A roller bearing's cage has thirteen bars that keep the rollers apart, and a ring at each end that ties the bars together. One design is to serve both ends. Radii are from the bearing's axis.

- Bars: centred on a radius of 23.0 mm, evenly spaced; each is 4.4 mm deep radially and 1.9 mm wide. Their shoulders seat on the ring's inner face.
- Bar ends: tenons 1.4 mm radially by 1.9 mm across, which pass through the ring and are then spread to fill their holes, under heads 1.9 by 2.3 mm and 0.4 mm high.
- Rollers: 9 mm in diameter, centred at 23.27 mm; their ends locate the cage.
- Room: between a shaft of 18.75 mm radius and a rib of 26.25 mm radius, with 0.5 mm clear when the cage sags 0.22 mm. Axially 2.75 mm, heads included.
- All thirteen tenons must enter together without hand fitting.
- Oil at up to 130 °C; 200,000 a year.

Everything here can be flat, so the ring is pierced and blanked from DC01 strip in a progressive die, then tumbled and oiled. Soft steel is enough, since the ring only ties the bars together.

The ring runs from 41.5 to 50.5 mm in diameter. That centres it on the bars and makes it 4.5 mm wide, enough to back nearly all of their 4.4 mm depth and to meet the rollers' ends. It clears the rib by 1.0 mm, or 0.78 mm when the cage sags, and the shaft by 2.0 mm.

The strip is 1.21 mm thick, so ring and head take 1.61 of the 2.75 mm available. Each hole is 1.6 mm radially by 2.0 mm across. This gives the tenon 0.2 and 0.1 mm of play to enter, which spreading then fills. The metal beside a hole is about 1.4 mm wide, more than the strip's thickness, so the punches don't tear it. All thirteen holes are punched at one station to keep their pitch true.

The part in CadQuery (millimetres):

```python
"""Cage ring. A flat ring with one hole for each bar, about its middle plane."""

import cadquery as cq

COUNT = 13
CAGE_D = 50.5
CAGE_BORE = 41.5
CAGE_T = 1.21  # 18 gauge strip
CAGE_EDGE = 0.15
BAR_T = 1.9  # 14 gauge strip
TENON_W = 1.4
TENON_PLAY = 0.2  # in its hole between the cut sides, until staking fills it
FLANK_PLAY = 0.1  # the same between the rolled sides
HOLE_CORNER = 0.15
BAR_CIRCLE_R = (CAGE_D + CAGE_BORE) / 4
HOLE_DEPTH, HOLE_W = TENON_W + TENON_PLAY, BAR_T + FLANK_PLAY

ring = (
    cq.Workplane("XY")
    .circle(CAGE_D / 2)
    .circle(CAGE_BORE / 2)
    .extrude(CAGE_T / 2, both=True)
    .edges("%CIRCLE")
    .fillet(CAGE_EDGE)
)

hole = (
    cq.Workplane("XY")
    .box(HOLE_DEPTH, HOLE_W, 2 * CAGE_T)
    .edges("|Z")
    .fillet(HOLE_CORNER)
)
holes = (
    cq.Workplane("XY")
    .polarArray(BAR_CIRCLE_R, 0, 360, COUNT)
    .eachpoint(lambda loc: hole.val().moved(loc))
)

result = ring.cut(holes)
```
